On each feed of our spark-erosion machine a stepper drives the ball screw through two gears. This case holds motor and gears, and clamps the screw's bearings. Datum: screw axis and end face of the slide's nose; outward is positive.
- The nose has a 47 mm bore, with the bearings' outer ring 4 mm inside, and M6 threads at ±20 across, ±31 up. It reaches 30 toward the motor.
- Stalled, the screw pulls outward with 9.6 kN.
- A lock nut, 32 across, turns between -4 and 6.
- Gears: 102 and 22 over the tips, 60 apart, between 13 and 29. The large one's hub ends at 33. The small one's hub, 17 across, reaches back to 4; this gear comes through the case from behind, on the motor's shaft.
- Motor: NEMA 23, behind the case, beside the nose.
- The bed's rim passes 62 below the axis; a sheet wall stands at 44.
- The gears run in grease, and a screwed lid closes the front.
- Yearly need: 120.

Bearing clamp, motor mount and gear room must keep their places to one another, so all are milled in one block of GJL-300, then painted.

- **Spigot:** 46.96 mm across and 5 long. At assembly it is faced to the bearings' depth, measured in its own nose, plus 0.03, so it nips them by 0.03 before the case meets the nose. A fixed length of 4.03 would suit only bearings 4 mm deep. But each ring may be 0.12 mm narrower than its 14 mm, in bearings for pairs still more, so the two can lie 4.24 deep or deeper. A spigot of 4.03 would then miss them by 0.21 or more, and the screw would have play. Two rings each 0.25 mm narrower, in a nose bored 0.3 mm too deep, need 4 + 0.5 + 0.3 + 0.03 = 4.83 mm, so 5 is enough.
- **Screws:** four M6, 9.6 / 4 = 2.4 kN each. Their heads are sunk flush with the 10 mm floor, 3 mm behind the gear. Stalled, the 4 mm of iron below them shears at 2,400 / (π x 10 x 4) = 19 N/mm². Tightening loads it more: at some 9 kN a screw, up to 9,000 / (π x 10 x 4) = 72 N/mm², a quarter of the iron's 300.
- **Gear room:** 106 mm across, 2 mm clear of the teeth. Its walls thin to 4 mm above and below, which keeps the case 57 mm from the axis and 5 mm over the bed's rim.
- **Depth:** 34 mm, 1 mm more than the gear's hub needs.
- **Motor:** a 38.2 mm recess centres it at 60 mm. Its M4 holes are blind, to keep the grease in, though two of them lie under the gear room, in the 10 mm floor. M4 x 12 screws would need 9.45 mm of drilling there, and the drill's point, which runs 1 mm further, would break through. So the screws are M4 x 10, and all four holes have 6.05 mm of thread and 7.45 mm of drilling. That leaves 1.55 mm of iron beyond the point, and 5 mm of thread to hold the motor.

CAD program (FreeCAD, mm):

```python
"""Gear case. Its spigot clamps the outer rings of the bearing pair."""

import FreeCAD as App
import Part
from FreeCAD import Vector

UP, DOWN = Vector(0, 0, 1), Vector(0, 0, -1)
BOTH = (-1, 1)
SHEET = 1.52  # the lid's thickness, 16 gauge
THREAD = {3: (0.5, 3.4, 6.5), 4: (0.7, 4.5, 8), 5: (0.8, 5.5, 10), 6: (1, 6.6, 11), 8: (1.25, 9, 15), 10: (1.5, 11, 18), 12: (1.75, 13.5, 20), 16: (2, 17.5, 26)}


def span(half, middle=0):
    return middle - half, middle + half


def block(xs, ys, zs, r):
    """A block between limits, its edges along z rounded by r."""
    box = Part.makeBox(xs[1] - xs[0], ys[1] - ys[0], zs[1] - zs[0], Vector(xs[0], ys[0], zs[0]))
    upright = [e for e in box.Edges if abs(e.Vertexes[0].Z - e.Vertexes[1].Z) > 1e-4]
    return box.makeFillet(r, upright)


def drill(shape, place, way, d, depth):
    return shape.cut(Part.makeCylinder(d / 2, depth, place, way))


def inset(limits, by):
    return limits[0] + by, limits[1] - by


class Fixing:
    """A set of like screws: where their heads bear, the way they point, and the length that they clamp."""

    def __init__(self, d, length, grip, way, seats):
        self.d = d
        self.length = length
        self.grip = grip
        self.way = way
        self.seats = [Vector(*seat) for seat in seats]


def stepped_hole(shape, place, way, *steps):
    """Take away what a drill and a counterbore or tap do, in steps of (diameter, from z, to z)."""
    for d, start, end in steps:
        shape = drill(shape, place + way * start, way, d, end - start)
    return shape


def clear(shape, screws, sunk):
    """Clearance holes, with counterbores of the depth sunk."""
    _, hole, counterbore = THREAD[screws.d]
    for seat in screws.seats:
        shape = stepped_hole(shape, seat, screws.way, (counterbore, -sunk, 0), (hole, 0, screws.grip))
    return shape


def tap(shape, screws):
    """Blind tapped holes, tapped 1.5 pitches past the tip and drilled 2 more."""
    pitch = THREAD[screws.d][0]
    depth = screws.length - screws.grip + 1.5 * pitch
    core = round(screws.d - pitch + 0.01, 1)
    for seat in screws.seats:
        place = seat + screws.way * screws.grip
        shape = stepped_hole(shape, place, screws.way, (screws.d, 0, depth), (core, depth, depth + 2 * pitch))
    return shape


B_7204 = (20, 47, 14)
FEED_MODULE = 1
FEED_TEETH = (20, 100)
FEED_CENTRES = FEED_MODULE * sum(FEED_TEETH) / 2
CASE_SPIGOT = 5  # faced at assembly to the bearings' depth in its own nose plus 0.03, so that it meets them before the case meets the nose
CASE_FLOOR = 10
CASE_DEPTH = 34
CASE_X, CASE_HALF = (-60, 92), 57
NEMA_23_HOLES = [(i * 23.57, j * 23.57) for i in BOTH for j in BOTH]
CASE_BORE = 38
GEAR_ROOM = 106
MOTOR_SPIGOT = (38.2, 3)
PINION_HOLE = 24
CASE_SCREWS = Fixing(6, 16, 4, DOWN, [(i * 20, j * 31, 4) for i in BOTH for j in BOTH])  # ISO4762
FEED_MOTOR_SCREWS = Fixing(4, 10, 5, UP, [(FEED_CENTRES + x, y, -5) for x, y in NEMA_23_HOLES])  # ISO4762; holes for longer ones would break into the gear room
CASE_LID_SCREWS = Fixing(4, 10, SHEET, DOWN, [(x, y, CASE_DEPTH + SHEET) for x in inset(CASE_X, 10) for y in span(CASE_HALF - 10)])  # ISO7045

case = block(CASE_X, span(CASE_HALF), (0, CASE_DEPTH), 10)
case = case.fuse(Part.makeCylinder((B_7204[1] - 0.04) / 2, CASE_SPIGOT, Vector(0, 0, 0), DOWN))
case = drill(case, Vector(0, 0, CASE_FLOOR), UP, GEAR_ROOM, CASE_DEPTH)
case = case.cut(block((0, FEED_CENTRES + 16), span(16), (CASE_FLOOR, CASE_DEPTH), 12))
case = drill(case, Vector(0, 0, -CASE_SPIGOT - 1), UP, CASE_BORE, CASE_DEPTH)
case = drill(case, Vector(FEED_CENTRES, 0, 0), UP, *MOTOR_SPIGOT)  # NEMA 23 mount
case = drill(case, Vector(FEED_CENTRES, 0, 0), UP, PINION_HOLE, CASE_FLOOR)
case = clear(case, CASE_SCREWS, CASE_FLOOR)
case = tap(case, FEED_MOTOR_SCREWS)
case = tap(case, CASE_LID_SCREWS)

result = case.removeSplitter()
Part.show(result)
```
